This is the pressure tube of a log splitter's hydraulic cylinder, working at up to 23 MPa. From its front end: a head with a 79.9 mm spigot, 5 mm long, closes that end for good; an 80 mm piston, 54 mm long, travels between 7 and 481 mm; an oil port of 11 mm with a 34 mm round boss enters at 500 mm; and a removable cap with an M90 x 2 thread closes the end at 545 mm, its 81.9 mm plug reaching in to 508 mm. The piston goes in from the cap end, and its soft seal, 81.6 mm across when free, must not be cut by the port. The tube passes between plates 112 mm apart. 3,000 a year.

Ready-honed S355 tube, 100 x 80 mm, gives the running surface without any work on the bore, and clears the plates by 6 mm a side. The cap end is bored to 82 mm, to a depth of 58 mm. The port opens into this wider part, so the free seal passes it untouched and then meets a 4 mm taper down to 80. Apart from the port's recess, the wall under pressure is thinnest there, at 9 mm, and 23 MPa gives 117 MPa of hoop stress at the bore, before the rise at the port's hole.

The front end is bevelled 9 mm deep for a weld to the head. It carries 116 kN over 2,573 mm², or 45 MPa. A flat-bottomed recess, 34.2 mm across, seats the port's boss. Behind the thread, 3 mm of 88 mm bore are left for its runout. The cap's seat is bored after the boss is welded, because that weld pulls the tube out of round.

The model, in FreeCAD:

```python
"""Barrel."""

import FreeCAD as App
import Part
from FreeCAD import Vector

CYL_D = 100
BORE = 80
HEAD_Y = 728
HEAD_L = 50
WELD_D, WELD_W = 82, 5  # head and barrel meet in a 60 degree vee, 9 deep and backed by the spigot: 45 MPa at relief
BARREL_Y, BARREL_L = HEAD_Y + HEAD_L, 545
PORT_Y = 1278
BOSS_FOOT = 34
BOSS_SEAT = 47
CAP_THREAD = 90
CAP_PITCH = 2
CAP_SCREW = 16
CAP_BORE, CAP_BORE_L, LEAD_L = 82, 58, 4  # the port opens into this counterbore, so the piston seal passes it untouched
BARREL_MOUTH = [(CAP_THREAD - CAP_PITCH, BARREL_L - CAP_SCREW - 4), (CAP_BORE + 3, BARREL_L - CAP_SCREW - 4), (CAP_BORE, BARREL_L - CAP_SCREW - 9),
                (CAP_BORE, BARREL_L - CAP_BORE_L), (BORE, BARREL_L - CAP_BORE_L - LEAD_L)]
PIPE_BORE = 11


def disc(d, start, end, z):
    """A round from start to end along y, at height z."""
    return Part.makeCylinder(d / 2, end - start, Vector(0, start, z), Vector(0, 1, 0))


def turned(*points):
    """A half section, (diameter, z), revolved about z."""
    half = Part.makePolygon([Vector(d / 2, 0, z) for d, z in points + points[:1]])
    return Part.Face(half).revolve(Vector(0, 0, 0), Vector(0, 0, 1), 360)


end, port = BARREL_L, PORT_Y - BARREL_Y
result = (
    turned((BORE, 0), (WELD_D, 0), (CYL_D, WELD_W), (CYL_D, end), (CAP_THREAD, end), (CAP_THREAD, end - CAP_SCREW - 1), (CAP_THREAD - CAP_PITCH, end - CAP_SCREW - 1), *BARREL_MOUTH)
    .cut(disc(BOSS_FOOT + 0.2, BOSS_SEAT, CYL_D, port))
    .cut(disc(PIPE_BORE, 0, CYL_D, port))
)
Part.show(result)
```
